In a hand-operated punch clamp, a cam presses on a small plunger backed by disc springs, and the plunger is what we need here, 2,000 a year. It slides in a 13 mm thick plate. From the plate's front face, a 12 mm bore runs 9 mm deep, with a 0.6 mm chamfer at its rear end, then opens to 27.5 mm for the last 4 mm. Behind the plate is a flat block with a 25.4 mm bore holding the springs, which press with a 12.2 mm inner edge. At rest the plunger must stand 0.8 mm proud of the front face. It must give 1 mm and then stop solidly, whatever the springs do. The cam is 10 mm wide with a 7.5 mm radius, and rubs across it under 1.8 to 3.8 kN, greased.

The cam meets the nose along a line, and at 3.8 kN the contact pressure is 0.418 x √(3,800 x 206,000 / (10 x 7.5)) = 1,350 N/mm². That calls for hardened bearing steel, 100Cr6, turned and then ground.

The nose is 9.8 mm long: 9 mm of bore plus the 0.8 mm that stands proud. At 11.95 mm diameter it has 0.05 mm of play, and its flat end is still wider than the cam after a 0.3 mm chamfer.

A 3 mm collar in the 4 mm deep recess gives the 1 mm of travel. At 27 mm diameter it overlaps the spring bore by 0.8 mm all round, so it lands on the block and spares the springs. The 0.5 mm radius under the collar clears the bore's chamfer.

CAD program (OpenSCAD, mm):

```openscad
// Pusher, nose up. z = 0 is the collar's front, at rest 9 mm behind the plate's front face.

$fn = 96;

pusher_d = 11.95;
collar_d = 27;
collar_t = 3;
nose_l = 9.8;
pusher_edge = 0.3;
pusher_r = 0.5;

module pusher() {
    r = pusher_d / 2;
    rotate_extrude()
        polygon(concat(
            [[0, -collar_t], [collar_d / 2, -collar_t], [collar_d / 2, 0]],
            // fillet between collar and nose
            [for (a = [270:-7.5:180])
                [r + pusher_r + pusher_r * cos(a), pusher_r + pusher_r * sin(a)]],
            // chamfered tip
            [[r, nose_l - pusher_edge], [r - pusher_edge, nose_l], [0, nose_l]]
        ));
}

pusher();
```
